This is the body of a bulldozer's sprocket hub, which turns on two taper roller bearings. Distances are from the sprocket's middle plane, outward positive. The bearings' outer rings are 280 mm in diameter and lie between 36 and 84 mm on either side, with a pinned spacer ring, 16 mm thick, between them. A flange, which carries sprocket and gear, is welded round the barrel from 30.5 to 95 mm; screw heads on its inner face begin at a radius of 197 mm. On the inner side a seal carrier is pressed in, and its sealing face at -121 mm must be covered. The chain pulls with up to 213 kN in the middle plane. The hub holds the gear's oil, which also reaches the bearings and the spacer's bore. 24 are needed a year.

Both bearing seats must share one axis, so the barrel is a plain ring with one bore from end to end. It is sawn from a rolled S355 ring, welded to its flange and only then bored, since welding would pull a finished seat out of round.

The bore is 279.94 mm, a press fit of 0.06 mm on the bearings. The outside is 370 mm. That leaves a stiff 45 mm wall under 107 kN from each bearing, and 12 mm to the screw heads.

The barrel runs from -125 to 95 mm. It ends flush with the flange outside, and reaches 4 mm past the sealing face inside. Three radial 16 mm holes in the middle plane take the dowels that pin the spacer, so the bore needs no machined shoulder. These holes open the oil space to the outside, and a dowel pressed in dry may weep, so all three are degreased and go in with oil-resistant retaining compound, which cures before the hub is filled.

The part in build123d (millimetres):

```python
"""Hub barrel."""

from functools import cache
from math import cos, radians, sin
from build123d import *

PRESS = 0.06
TOOTH_W = 80
BEARING = (180, 280, 64, 48)  # 32036 X: bore, outside, width, outer ring
CUP_SEAT = BEARING[1] - PRESS
HUB_D = 370
HUB_BACK = -125
HUB_FLANGE = (640, 55)
DOWEL = (16, 60)
UP = (0, 0, 1)
AHEAD = (1, 0, 0)
ON = (Align.CENTER, Align.CENTER, Align.MIN)


def out(s):
    return (0, s, 0)


def at(point, way=UP, x=None):
    """A place whose z points along way."""
    return Plane(point, x_dir=x or (AHEAD if abs(Vector(way).normalized().X) < 0.01 else out(1)), z_dir=way).location


def polar(r, angle, centre=(0, 0)):
    return (centre[0] + r * cos(radians(angle)), centre[1] + r * sin(radians(angle)))


def holes(d, *points):
    with Locations(*points):
        Circle(d / 2, mode=Mode.SUBTRACT)


def rod(d, length, *places, mode=Mode.ADD):
    """Cylinders that rise from each place."""
    with Locations(*places):
        Cylinder(d / 2, length, align=ON, mode=mode)


def bore(d, depth, *places):
    """Holes that go down from each place."""
    rod(d, depth, *(place * Pos(0, 0, -depth) for place in places), mode=Mode.SUBTRACT)


HUB_FACE = TOOTH_W / 2 + HUB_FLANGE[1]
SPACER_DOWELS = [at((*polar(HUB_D / 2, a), 0), (*polar(1, a), 0), UP) for a in (0, 120, 240)]


@cache
def make_hub_barrel():
    """The spacer's dowels go in with oil-resistant retaining compound, since their holes reach the oil."""
    with BuildPart() as p:
        with BuildSketch(Plane.XY.offset(HUB_BACK)):
            Circle(HUB_D / 2)
            holes(CUP_SEAT, (0, 0))
        extrude(amount=HUB_FACE - HUB_BACK)
        bore(DOWEL[0], DOWEL[1], *SPACER_DOWELS)
    return p.part


result = make_hub_barrel()
```
